Tailless aircraft need side area at the wing tips. This one wants at least 0.017 m² on each side, hanging down, with its foot no lower than 130 mm under the wing so that it clears stubble on the launcher.

The right wing ends in a flat face at x 755. Its section runs from y 81 to y −158, at most 15 mm above and 10.5 mm below z 0. Behind y −103 this section is the elevon, which ends at x 752 and swings 20° up and down beside the fin. The fin must carry on from it without a step. Two M3 nuts sit in that face at (y −55, z 1) and (y 30, z 1.5); their 4.2 mm barrels stand out 2 mm.

After a parachute landing the aircraft settles on its fins, with up to 20 N on each. In a harder blow the joint should give way and the fin survive, to be refitted in the field. We make 120 of this hand a year.

The fin has to turn a wing section downward without a step. I bend it through 78° at a 22 mm radius, then run it straight to a foot 158 mm long and 118 mm down. That gives about 0.02 m² and leans 12° outward.

A hollow, twisting shape like this is at home in PA12 powder printing. Walls are 0.9 mm, and the trailing edge is 1.4 mm thick so that it survives handling. A 60 × 9 mm slot in the root face lets loose powder out; the wing covers it afterwards.

The nuts' barrels enter 4.5 mm sockets and locate the fin. Screws come from outside, down 6.2 mm wells, to seats 4 mm from the root face. The wells stand in 1 mm walls, so the screws clamp solid nylon and not the shell. With nylon screws the joint breaks first, and two new ones put the fin back.

The part in CadQuery (millimetres):

```python
"""Right fin."""

import cadquery as cq
from math import cos, radians, sin, sqrt, tan

ROOT_X, TIP_X = 125, 755
ROOT_LE, LE_SWEEP = 445, 30
ROOT_HINGE, HINGE_SWEEP = 114, 19
HINGE_HALF = 5.5  # half the wing's depth along the hinge line
ROOT_CROWN, TIP_CROWN = 82, 42  # amplitudes of the upper curve, which rises 27 and 15
INCIDENCE, FLAT_FROM = 2, 0.3  # behind 30% of the chord the underside is one plane, which lies on the launcher's rails
FIN_BEND, FIN_TURN, FIN_DROP = 22, 78, 118
FIN_ROWS = [(81, -158, 1.0), (78, -160, 0.95), (75, -162, 0.88), (72, -163, 0.79), (69, -164, 0.7)]  # round the bend: leading edge, trailing edge, share of the tip's depth
FIN_FOOT = (14, -144, 0.34)
FIN_WALL, FIN_EDGE = 0.9, 0.7
ELEVON_CHORD = 55
EDGE_TOP, EDGE_UNDER = 2.0, 0.4  # the trailing edge is turned up
PLY = 3
TEE_NUTS = {3: (4.2, 5, 11), 4: (5.5, 6, 15)}  # thread: barrel, its length, flange
FIN_SCREWS, FIN_SEAT, FIN_WELL = ((-55, 1), (30, 1.5)), 4, 6.2  # two nylon screws hold a fin, and break before it does
HANDS = (1, -1)  # here the section's top and underside


def tand(angle):
    return tan(radians(angle))


def sind(angle):
    return sin(radians(angle))


def cosd(angle):
    return cos(radians(angle))


REFLEX = (HINGE_HALF - EDGE_TOP) / ELEVON_CHORD  # slope of the elevon's top


def leading_y(x):
    return ROOT_LE - (x - ROOT_X) * tand(LE_SWEEP)


def hinge_y(x):
    return ROOT_HINGE - (x - ROOT_X) * tand(HINGE_SWEEP)


def crown(s, chord, amplitude, end, slope):
    """Height of a round-nosed section at the share s of its chord; it ends at that height and slope."""
    return sqrt(s) * (1 - s) * (amplitude * (1 - s) + (slope * chord + end) * s) + end * s


def sole(s, chord):
    """Depth of the wing's underside: a round nose, then a plane."""
    return (HINGE_HALF + (1 - s) * chord * tand(INCIDENCE)) * sqrt(1 - max(1 - s / FLAT_FROM, 0) ** 3)


def wing(x, t, side):
    """A point of the right wing's top (side 1) or underside (-1); t runs from the leading edge, 0, to the hinge line, 1."""
    s, chord = t * t, leading_y(x) - hinge_y(x)
    amplitude = ROOT_CROWN + (TIP_CROWN - ROOT_CROWN) * (x - ROOT_X) / (TIP_X - ROOT_X)
    return cq.Vector(x, leading_y(x) - s * chord, crown(s, chord, amplitude, HINGE_HALF, REFLEX) if side > 0 else -sole(s, chord))


def spline(points):
    return cq.Edge.makeSpline(points, parameters=list(range(len(points))))


def fin_section(turn, reach, row, wall=0):
    """Section of the tip, turned down round the bend and then reach along the fin; with wall, of the room inside it."""
    front, back, depth = row
    stretch = (front - back) / (leading_y(TIP_X) - hinge_y(TIP_X) + ELEVON_CHORD)
    up, out = cq.Vector(sind(turn), 0, cosd(turn)), cq.Vector(cosd(turn), 0, -sind(turn))
    centre = cq.Vector(TIP_X, 0, -FIN_BEND) + up * FIN_BEND + out * reach
    start, edge_mid, halves = 0.18 if wall else 0, depth * (EDGE_TOP + EDGE_UNDER) / 2, []
    for side in HANDS:
        points = [wing(TIP_X, start + (1 - start) * k / 14, side) for k in range(15)]
        curve = spline([centre + cq.Vector(0, front - (leading_y(TIP_X) - p.y) * stretch, 0) + up * (p.z * depth - side * wall) for p in points])
        edge = centre + cq.Vector(0, back, 0) + up * (edge_mid + side * (FIN_EDGE - wall))
        halves.append((curve, (curve.endPoint() + edge) * 0.5 if wall else edge))
    (top, a), (under, b) = halves
    line = cq.Edge.makeLine
    nose = [line(under.startPoint(), top.startPoint())] if wall else []
    return cq.Wire.assembleEdges([top, line(top.endPoint(), a), line(a, b), line(b, under.endPoint()), under, *nose])


def fin_body(wall=0):
    """The bend and the blade below it."""
    reach = (FIN_DROP - FIN_BEND * (1 - cosd(FIN_TURN))) / sind(FIN_TURN)
    bend = [fin_section(FIN_TURN * k / (len(FIN_ROWS) - 1), 0, row, wall) for k, row in enumerate(FIN_ROWS)]
    foot = fin_section(FIN_TURN, reach - 1.5 * wall, FIN_FOOT, wall)
    blade = cq.Solid.makeLoft([bend[-1], foot], True)
    return cq.Workplane(obj=cq.Solid.makeLoft(bend)).union(cq.Workplane(obj=blade))


def root(start=0):
    return cq.Workplane("YZ", origin=(TIP_X + start, 0, 0))


def screw_holes(d, start, depth):
    return root(start).pushPoints(FIN_SCREWS).circle(d / 2).extrude(depth)


room = (
    fin_body(FIN_WALL)
    .cut(root().rect(1000, 1000).extrude(1.2, both=True))
    .cut(screw_holes(FIN_WELL + 2, 0, 2 * FIN_BEND))
)

fin = fin_body().cut(room)
for d, start, depth in ((FIN_WELL, FIN_SEAT, 2 * FIN_BEND), (3.4, 0, FIN_SEAT), (TEE_NUTS[3][0] + 0.3, 0, TEE_NUTS[3][1] - PLY + 0.3)):  # wells for its screws; the nuts' barrels locate it
    fin = fin.cut(screw_holes(d, start, depth))
fin = fin.cut(root().center(-13, 1).slot2D(60, 9).extrude(2))  # lets the powder out

result = fin
```
